In a robot's wrist this piece joins a reducer's fixed hub to the housing's cheek, and carries the reducer's input shaft.

Distances run outward along the bend axis from the wrist's middle plane.

- Cheek: aluminium, from 57 to 67, with an 80 mm bore. M5 threads can be cut on a 93 mm circle, as many as needed.
- Reducer hub: face at 55, with a 36 mm centring bore and eight M6 threads on a 60 circle.
- Shaft: 12 mm, in two 6901 bearings (12 x 24 x 6), with a 12 x 20 x 5 lip seal. The inner bearing starts at 52, the outer ends at 70.
- A pulley 80 across turns outside. Its hub starts at 71.5 and its rim at 77. The belt runs from 78.
- The reducer's peak torque of 450 N m passes through to the cheek.
- Grease inside, a dry belt outside.
- Yearly number: 200.

All of the drive's torque goes through two rings of screws. On the cheek, twelve M5 at radius 46.5 need 450 / (0.15 × 12 × 0.0465) = 5.4 kN each. Six would need 10.8, about all that an M5 of class 12.9 gives, and too much for threads in a 10 mm aluminium wall. The eight M6 to the hub need 12.5 kN each, which class 12.9 gives.

The M6 heads lie under the turning pulley, so they are sunk 6.5 mm. The M5 heads lie outside its rim and may stand on the 4 mm flange, below the belt.

An 80 mm spigot centres the piece in the cheek and a 36 mm nose centres the hub, both from one axis. Each end has a seat for a bearing, and the 20 mm bore between them holds the seal. Liquid gasket on the face against the hub keeps the grease out of the M6 holes, which open toward the belt.

It is C45: steel keeps the bearing seats true and bears the heads' pressure. It is turned, drilled and blackened.

The model, in CadQuery:

```python
"""Bend carrier."""

import cadquery as cq

CLEAR = {3: 3.4, 4: 4.5, 5: 5.5, 6: 6.6, 8: 9, 10: 11, 12: 13.5, 16: 17.5}
LEAD = 0.5  # lead-in chamfer
PLAY = 0.02
GRIP = 0.008  # off the radius of a bearing's seat

FORK_FLOOR = 67
CARRIER_R, CARRIER_SPIGOT, CARRIER_OUT, CARRIER_NOSE, CARRIER_BORE = 52, 40, 71, 18, 10
BEARING_R = 12
BEARING_W = 6
J5_INNER = 52
BODY_SIDE = 55


def disc(r, bottom, top):
    """A round step of the carrier, with a lead-in at its lower edge."""
    return (
        cq.Workplane("XY", origin=(0, 0, bottom))
        .circle(r)
        .extrude(top - bottom)
        .faces("<Z")
        .edges()
        .chamfer(LEAD)
    )


# A flanged bearing carrier with a seat for a shaft bearing in each end.
flange = disc(CARRIER_R, FORK_FLOOR, CARRIER_OUT).faces(">Z").edges().chamfer(LEAD)
spigot = disc(CARRIER_SPIGOT - PLAY, BODY_SIDE, FORK_FLOOR)
nose = disc(CARRIER_NOSE - PLAY, J5_INNER, BODY_SIDE)
seat_r = BEARING_R - GRIP

carrier = (
    flange.union(spigot)
    .union(nose)
    .faces(">Z")
    .workplane(origin=(0, 0, 0))
    .cboreHole(2 * CARRIER_BORE, 2 * seat_r, 1 + BEARING_W)
    .faces("<Z")
    .workplane(origin=(0, 0, 0))
    .circle(seat_r)
    .cutBlind(-BEARING_W)
    .faces("<Z or >Z")
    .edges(cq.selectors.RadiusNthSelector(0))
    .chamfer(LEAD)
)

# twelve for this piece, which takes the reducer's torque
carrier = (
    carrier.faces(">Z")
    .workplane(origin=(0, 0, 0))
    .polarArray(46.5, 0, 360, 12)
    .hole(CLEAR[5])
)

carrier = (
    carrier.faces(">Z")
    .workplane(origin=(0, 0, 0))
    .polarArray(30, 22.5, 360, 8)
    .cboreHole(CLEAR[6], 11, 6.5)
)

result = carrier
```
